Design the top half of a small drone's fuselage, 895 mm long. Measure x from the tail, y from the middle and z up from the rear side edge.

It meets the lower half along a side edge that is 42 mm out from x 92 to 720, closing to 4 mm at the tail and 3.5 mm at the nose. That edge lies near z 0 as far as x 450, rises to 45.5 at x 690 and ends at 25. Both ends stay open: a pitot tip with a 3 mm stem goes in at the nose, and a solid strip 8 mm high crosses the tail 14 mm in, with gaps above and below it.

Two hatches drop in from above: x 186 to 434, half width 16 at the rear and 27 from x 252 on; and x 528 to 730, half width 27 to 30.5. Those are the openings: each hatch is 0.4 mm smaller on every side but the rear, where it is 0.9 mm. On each side a 7 mm spar, a 14 x 5.6 plug and a 4 mm pin pass out at x 192, 174 and 152, near z 13, rising 35 degrees. The tail's root covers them, 1 mm off the skin. On each side a wedge-shaped lamp lens sits in an opening at (774.5, 43), (858, 36.5), (778, 55.5) in x and z, 0.2 mm clear all round. Frames inside carry the flight loads. We build 150 a year.

The frames take the loads, so this half only has to hold its shape and shed rain. It does not seal: some water gets in round the hatches and through the slots under the tail's roots, and what lies inside must bear it. I form it from ABS sheet with a 1.1 mm wall. One plain mould serves 150 a year, provided that nothing undercuts it. The side edge is therefore the widest line of every section, and the flanks lean inward from it to a shoulder and a gently domed crown. The formed piece lifts straight off and is trimmed at that edge and at both ends.

All openings are routed afterwards. The two hatch openings have 5 mm corners. One slot on each side, 53 x 8 mm with 3 mm corners, passes spar, plug and pin together. Each lens opening is a wedge with 1 mm corners. There are no moulded bosses or ledges, since formed sheet cannot give them; whatever fastens here is bonded to the smooth inner face.

The part in CadQuery (millimetres):

```python
"""Upper shell."""

import cadquery as cq

BODY = (42, 0, 29.5, 17.5, 25, 19.5, 26.5, -35)
AFT_ROWS = [(0, 4, 3.5, 3, 5.5, 2.5, 6, 7, -1), (92, *BODY), (420, *BODY)]
FORE_ROWS = [
    (420, *BODY),
    (450, *BODY),
    (480, 42, 0.5, 29.5, 18.5, 25, 20.5, 28, -33.5),
    (510, 42, 4.5, 29.5, 23, 25, 25.5, 34, -28),
    (540, 42, 14, 29.5, 32, 25, 34.5, 43.5, -19),
    (570, 42, 25, 29.5, 42, 25, 44.5, 53.5, -9.5),
    (600, 42, 34, 30, 51.5, 25.5, 54, 63.5, -1.5),
    (630, 42, 39.5, 31, 59.5, 26.5, 62, 72.5, 2.5),
    (660, 42, 43.5, 32, 65.5, 27.5, 68, 79.5, 3.5),
    (690, 42, 45.5, 33, 68.5, 28, 71.5, 84.5, 2.5),
    (720, 42, 44.5, 33.5, 68.5, 28.5, 71.5, 86.5, 1),
    (750, 40.5, 41, 33.5, 64.5, 27.5, 68.5, 85, 0),
    (780, 37, 37.5, 31.5, 58.5, 25, 63, 79.5, 0),
    (810, 31, 34, 26.5, 52, 20.5, 56.5, 71, 2),
    (840, 23, 31, 19.5, 44.5, 15, 48, 59.5, 5.5),
    (870, 13, 28, 11, 36, 8, 37.5, 44.5, 12.5),
    (895, 3.5, 25, 3, 27, 2, 27.5, 29, 21.5),
]
CROWN = 0.6  # control point of the crown, as part of its half width
SKIN = 1.1
TAIL_SLOT = [(146, 8.5), (199, 8.5), (199, 16.5), (146, 16.5)]
SLOT_R = 3
LENS = [(774.5, 43), (858, 36.5), (778, 55.5)]
LENS_R = 1  # round tip
BATTERY_HATCH = [(528, 27), (730, 30.5)]
AVIONICS_HATCH = [(186, 16), (252, 27), (434, 27)]
HATCH_R = 5
BAY_FRAME_TOP = 12.5
FAR = 200  # reach of a cut that goes right through


def rounded(points, radius):
    """A polygon with round corners."""
    return cq.Sketch().polygon([*points, points[0]]).vertices().fillet(radius)


def hull_outline(row, depth=0, lip=0):
    """The fuselage's upper section at that depth under the outer face. It ends at the side edge, or lip beyond it."""
    x, w, z, shoulder_w, shoulder_z, foot_w, foot_z, top, _ = row
    across, up = 1 - 1.15 * depth / w, 1 - depth / (top - z)
    w, shoulder_w, foot_w = w * across, shoulder_w * across, foot_w * across
    shoulder_z, foot_z = z + (shoulder_z - z) * up, z + (foot_z - z) * up
    crown_w, crown_z = foot_w * CROWN, foot_z + (top - depth - foot_z) * 4 / 3
    outline = (
        cq.Workplane("YZ", origin=(x, 0, 0))
        .moveTo(w, z)
        .lineTo(shoulder_w, shoulder_z)
        .lineTo(foot_w, foot_z)
        .bezier([(crown_w, crown_z), (-crown_w, crown_z), (-foot_w, foot_z)], includeCurrent=True)
        .lineTo(-shoulder_w, shoulder_z)
        .lineTo(-w, z)
    )
    if lip:
        outline = outline.lineTo(-w - lip / 5, z - lip).lineTo(w + lip / 5, z - lip)
    return outline.close().val()


def hull(depth=0, lip=0):
    """All that lies deeper than depth in the upper half of the fuselage."""
    fore = cq.Solid.makeLoft([hull_outline(row, depth, lip) for row in FORE_ROWS])
    aft = cq.Solid.makeLoft([hull_outline(row, depth, lip) for row in AFT_ROWS], True)
    return cq.Workplane(obj=fore).union(cq.Workplane(obj=aft))


def hatch_corners(outline):
    return [(x, -y) for x, y in outline] + outline[::-1]


def hatch_prism(outline):
    return (
        cq.Workplane("XY", origin=(0, 0, BAY_FRAME_TOP))
        .placeSketch(rounded(hatch_corners(outline), HATCH_R))
        .extrude(FAR)
    )


shell = hull().cut(hull(SKIN, 2))
for hatch in (BATTERY_HATCH, AVIONICS_HATCH):
    shell = shell.cut(hatch_prism(hatch))
for points, radius in ((LENS, LENS_R), (TAIL_SLOT, SLOT_R)):
    shell = shell.cut(cq.Workplane("XZ").placeSketch(rounded(points, radius)).extrude(FAR, both=True))

result = shell
```
